- End cap of a car's protection relay: guides two blade fuses and carries a hinged lid that keeps splashes off them.
- Datum: the can's axis and end face; x across, y toward the hinge, z outward.
- Can: 32 x 35 mm, 0.6 mm thick. Its end has a window, 21.4 mm wide, y -16.4 to 0, and 2.8 mm holes at x ±9, y 5.
- Fuses: y -10.3 and -3.8; bodies 17.8 x 4 mm; blades 6.5 mm longer. Heads stop at z 5.2; clips start at z -5.4.
- Board: 1.6 mm thick, top y -12.8, end z -1.8, notch 2.2 mm wide. Needs support.
- Lid: 2.3 mm pivots at y 15.9, z 5.9, pointing to +x from x -12.95 and 10.75. Rim at z 2.2. Cup inside: radius 14.2 about y -6, flat at y -17.7, arc 18.2 about y -13.5. O-ring cord 1.5 mm.
- Panel: y -20.2.
- 85 °C plus own heat; 50,000 a year.

Fuses, board and lid must all line up with the can, so one moulding locates them. It is flame-retardant polycarbonate, because ABS would be close to softening at 85 °C plus the unit's heat.

A 0.9 mm skirt covers the can's end. Two studs go through its holes and are heat staked inside, which saves screws.

The fuse pockets are 18.2 x 4.3 mm at their narrowest. They guide each body for 4.1 mm before its blades reach the clips. The heads stop on ribs level with the neck's top, where a nail can get under them.

The neck's groove leaves the O-ring 1.25 mm to the lid's wall. The 1.5 mm cord is squeezed by about 17% before stretching, so it seals and its friction holds the lid shut. That force is to be tested.

Two lugs with 2.6 mm holes take the lid's pivots. Slides form these holes and the groove.

Below, a funnel leads the board into a slot. Two ribs crush by 0.1 mm to clamp it, and a 2 mm key sets it sideways.

CAD program (build123d, mm):

```python
"""Cap.

X and Y are the brief's. Z starts at the unit's other end: the can's end face, z 0 in the brief, is at CAN_END = 57.8.
"""

from build123d import *

DRAFT, ROOT_R = 0.6, 0.4
UP = (Align.CENTER, Align.CENTER, Align.MIN)
DOWN = (Align.CENTER, Align.CENTER, Align.MAX)
CAN_W = 32
CAN_H = 35
CAN_T = 0.6
CAN_END = 57.8
SKIRT_PLAY = 0.25
CAP_FROM, CAP_TOP, DECK_TOP, SKIRT_T, CAP_R, CAP_EDGE_R = 50.5, 59, 60, 0.9, 1.6, 0.5
CAP_W, CAP_H = CAN_W + 2 * (SKIRT_PLAY + SKIRT_T), CAN_H + 2 * (SKIRT_PLAY + SKIRT_T)
HINGE_Y = 15.9
HINGE_Z = 63.7
PIVOT_HOLE = 2.6
LUGS = (12.5, -11.2)
LUG_W = 3
LUG_R = 2.5
NECK_TOP, NECK_INSET, NECK_BORE, NECK_SHIFT = 63, 1.6, 3.8, -0.15  # shifted away from the hinge, where the lid's rim swings inward
CORD_ROOM = 1.7
GROOVE_INSET = 2.55
NECK_LIP = 1
CORD_Z = NECK_TOP - NECK_LIP - CORD_ROOM / 2
GUIDE_W, GUIDE_T, GUIDE_TOP, DECK_INSET = 5.6, 1.4, 65.2, 0.3
SCOOP_Y, SCOOP_L, SCOOP = -7.5, 10, 1.4
STUDS = [(-9, 5), (9, 5)]
STUD_D = 2.4
STUD_HEAD_D = 4.2
STUD_HEAD_T = 0.9
WELL_END = 52.8
WELL_T = 1.3
WELL_Y = (-16.1, -0.3)
GRIP_W, POCKET_LEAD = 9, 0.3
END_PLAY, SLOT_PLAY, FUNNEL, FUNNEL_L, CRUSH_R, CRUSH, KEY_W = 0.6, 0.25, 0.75, 1.5, 0.5, 0.1, 2
LID_T = 1.3
LID_R = 15.5
LID_Y = -6
LID_FLAT = -19
ARCH_R, ARCH_TOP, BLEND_R = 19.5, 6, 6
APRON_END = 13.1
BULGE_R = 6.5
BULGE_END = 15.8
FUSE_YS = (-10.3, -3.8)
BODY_W = 17.8
BODY_T = 4
POCKET_W = BODY_W + 0.4
POCKET_T = BODY_T + 0.3
BOARD_Y = -12.8
BOARD_T = 1.6
BOARD_END = 56
NOTCH_L = 3.4


def outline(corners):
    """A face from corners (x, y) or (x, y, radius)."""
    with BuildSketch(mode=Mode.PRIVATE) as face:
        Polygon(*[c[:2] for c in corners], align=None)
        for x, y, radius in (c for c in corners if len(c) == 3):
            fillet(face.vertices().sort_by_distance((x, y))[0], radius)
    return Face(face.face().outer_wire()) if face.face().normal_at().Z > 0 else -face.face()


def drafted(sketch, z0, z1, angle=DRAFT):
    """Prisms from z0 to z1 whose sides lean in; a negative angle leans them out."""
    foot = Plane((0, 0, z0), z_dir=(0, 0, z1 - z0))
    prisms = [Solid.extrude(Pos(0, 0, z0) * face, (0, 0, z1 - z0)) for face in sketch.faces()]
    return [prism.draft(prism.faces().filter_by(Plane.XY, reverse=True), foot, angle) for prism in prisms]


def mirrored(half):
    """Corners on the +x side, and their mirror images."""
    return half + [(-x, *rest) for x, *rest in half[::-1]]


def oval(inset):
    """The outline of the lid's cup, drawn in by inset."""
    with BuildSketch(mode=Mode.PRIVATE) as face:
        with Locations((0, LID_Y)):
            Circle(LID_R - inset)
        with Locations((0, ARCH_TOP - ARCH_R)):
            Circle(ARCH_R - inset, mode=Mode.INTERSECT)
        split(bisect_by=Plane.XZ.offset(-LID_FLAT - inset), keep=Keep.BOTTOM)
        fillet([v for v in face.vertices() if abs(v.Y - LID_Y) > 0.1], BLEND_R - inset)
    return face.sketch


def footprint(inset, bulge=True):
    """The lid's cup with the apron that reaches to the hinge."""
    with BuildSketch(mode=Mode.PRIVATE) as face:
        add(oval(inset))
        with Locations((0, (LID_Y + APRON_END) / 2)):
            Rectangle(2 * (LID_R - inset), APRON_END - LID_Y)
        if bulge:
            with Locations((0, BULGE_END - BULGE_R)):
                Circle(BULGE_R)
    return face.sketch


WELL_X = POCKET_W / 2 + WELL_T


def make_knuckle(foot, radius=LUG_R):
    """A round-topped hinge lug that rises from z = foot."""
    with BuildPart(mode=Mode.PRIVATE) as lug:
        with BuildSketch(Plane.XY.offset(foot)):
            with Locations((0, HINGE_Y)):
                Rectangle(LUG_W, 2 * radius)
        extrude(amount=HINGE_Z + radius - foot, taper=DRAFT)
        fillet(lug.edges().filter_by(Axis.X).group_by(Axis.Z)[-1], radius - 0.15)
    return lug.part


staked = True

shoulder = CAP_TOP - CAP_EDGE_R - 0.1
with BuildPart() as cap:
    with BuildSketch(Plane.XY.offset(CAP_FROM)):
        RectangleRounded(CAP_W, CAP_H, CAP_R)
    extrude(amount=CAP_TOP - CAP_FROM, taper=DRAFT)
    top = Pos(0, 0, -shoulder) * section(section_by=Plane.XY.offset(shoulder), mode=Mode.PRIVATE).face()
    fillet(cap.edges().group_by(Axis.Z)[-1], CAP_EDGE_R)
    with BuildSketch(Plane.XY.offset(CAP_FROM)):
        RectangleRounded(CAP_W - 2 * SKIRT_T, CAP_H - 2 * SKIRT_T, CAP_R - SKIRT_T)
    extrude(amount=CAN_END - CAP_FROM, taper=DRAFT, mode=Mode.SUBTRACT)
    fillet(cap.faces().filter_by(Plane.XY).sort_by(Axis.Z)[1].edges(), ROOT_R)
    with BuildSketch(mode=Mode.PRIVATE) as deck:  # deck that the lid shuts on, and a pad beside the outer lug
        add(footprint(DECK_INSET))
        with Locations((LUGS[0], APRON_END - 1)):
            Rectangle(CAP_W, CAP_H, align=(Align.MIN, Align.MIN))
        add(top, mode=Mode.INTERSECT)
    add(drafted(deck.sketch, shoulder, DECK_TOP))
    with Locations(*[Pos(side * CAP_W / 2, SCOOP_Y, CAP_TOP) * Rot(0, 45, 0) for side in (1, -1)]):  # finger scoops
        Box(SCOOP, SCOOP_L, SCOOP, mode=Mode.SUBTRACT)
    with Locations(*[(x, 0) for x in LUGS]):
        add(make_knuckle(shoulder, top.bounding_box().max.Y - HINGE_Y))
    with Locations(*[Pos(x, HINGE_Y, HINGE_Z) * Rot(0, 90, 0) for x in LUGS]):
        Cylinder(PIVOT_HOLE / 2, LUG_W + 1, mode=Mode.SUBTRACT)
    with BuildPart() as neck:  # round the fuses
        with BuildSketch(Plane((0, NECK_SHIFT, DECK_TOP))):
            add(oval(NECK_INSET))
        extrude(amount=NECK_TOP - DECK_TOP)
        chamfer(neck.edges().group_by(Axis.Z)[-1], 0.3)
    with BuildSketch(Plane.XY.offset(CORD_Z)):  # groove for the O-ring
        add(oval(LID_T))
        add(oval(GROOVE_INSET), mode=Mode.SUBTRACT)
    extrude(amount=CORD_ROOM / 2, both=True, mode=Mode.SUBTRACT)
    add(drafted(oval(NECK_BORE), DECK_TOP, NECK_TOP, -DRAFT), mode=Mode.SUBTRACT)
    with BuildSketch(Plane.XY.offset(NECK_TOP)):  # tongue that leads the lid on
        with Locations((0, LID_FLAT + NECK_BORE - GUIDE_T / 2 - 0.25)):
            Rectangle(GUIDE_W, GUIDE_T)
    extrude(amount=GUIDE_TOP - NECK_TOP, taper=3)
    with BuildSketch(Plane.XY.offset(DECK_TOP)):  # ribs guide the fuses and stop their heads; the middle is left open for a nail or puller
        with Locations((0, sum(FUSE_YS) / 2)):
            Rectangle(2 * LID_R, FUSE_YS[1] - FUSE_YS[0] + POCKET_T + 2 * WELL_T)
        with Locations(*[(0, y) for y in FUSE_YS]):
            Rectangle(2 * LID_R, POCKET_T, mode=Mode.SUBTRACT)
            Rectangle(2 * LID_R, WELL_T)
        Rectangle(GRIP_W, CAP_H, mode=Mode.SUBTRACT)
        add(oval(NECK_BORE - 0.3), mode=Mode.INTERSECT)
    extrude(amount=NECK_TOP - DECK_TOP)
    with BuildSketch(mode=Mode.PRIVATE) as well:  # well that guides the fuses
        with Locations((0, sum(WELL_Y) / 2)):
            Rectangle(2 * WELL_X, WELL_Y[1] - WELL_Y[0])
    add(drafted(well.sketch, CAN_END, WELL_END))
    with BuildSketch(mode=Mode.PRIVATE) as pockets:
        with Locations(*[(0, y) for y in FUSE_YS]):
            Rectangle(POCKET_W, POCKET_T)
    add(drafted(pockets.sketch, CAN_END, NECK_TOP, -DRAFT), mode=Mode.SUBTRACT)
    with BuildSketch(Plane.YZ):  # their lead-ins
        with Locations(*[(y, NECK_TOP) for y in FUSE_YS]):
            add(outline(mirrored([(POCKET_T / 2, -2 * POCKET_LEAD), (POCKET_T / 2 + POCKET_LEAD, 0)])))
    extrude(amount=POCKET_W / 2, both=True, mode=Mode.SUBTRACT)
    with BuildSketch(mode=Mode.PRIVATE) as mouths:  # the lower pocket opens into the board's slot
        add(pockets.sketch)
        with Locations((0, FUSE_YS[0])):
            Rectangle(POCKET_W, FUSE_YS[0] - BOARD_Y + BOARD_T / 2, align=(Align.CENTER, Align.MAX))
    add(drafted(mouths.sketch, CAN_END, WELL_END, -DRAFT), mode=Mode.SUBTRACT)
    floor, lip = BOARD_END + END_PLAY, BOARD_Y - BOARD_T - SLOT_PLAY
    with BuildSketch(Plane.YZ):  # slot for the board's end
        add(outline([(lip, WELL_END), (BOARD_Y, WELL_END), (BOARD_Y, floor), (lip, floor)]))
    extrude(amount=WELL_X, both=True, mode=Mode.SUBTRACT)
    with Locations((0, lip + SLOT_PLAY + CRUSH - CRUSH_R, WELL_END + FUNNEL_L / 2)), GridLocations(2 * WELL_X - WELL_T, 0, 2, 1):  # two ribs crush under the board and clamp it
        Cylinder(CRUSH_R, floor - WELL_END - FUNNEL_L / 2, align=UP)
    with BuildSketch(Plane.YZ):  # funnel
        slope = FUNNEL / FUNNEL_L
        add(outline([(lip - FUNNEL, WELL_END), (BOARD_Y + FUNNEL, WELL_END), ((lip + BOARD_Y) / 2, WELL_END + FUNNEL_L + (BOARD_Y - lip) / 2 / slope)]))
    extrude(amount=WELL_X, both=True, mode=Mode.SUBTRACT)
    with Locations((0, lip - FUNNEL, CAN_END)):  # a key sets the board sideways
        Box(KEY_W, BOARD_Y - lip + FUNNEL, CAN_END - BOARD_END + NOTCH_L - KEY_W / 2 - END_PLAY, align=(Align.CENTER, Align.MIN, Align.MAX))
    with Locations(*[(x, y, CAN_END) for x, y in STUDS]):  # heat staked inside the can
        Cylinder(STUD_D / 2, CAN_T, align=DOWN)
        with Locations((0, 0, -CAN_T)):
            if staked:
                Cylinder(STUD_HEAD_D / 2, STUD_HEAD_T, align=DOWN)
            else:
                Cylinder(STUD_D / 2, STUD_HEAD_T * (STUD_HEAD_D / STUD_D) ** 2, align=DOWN)

result = cap.part
```
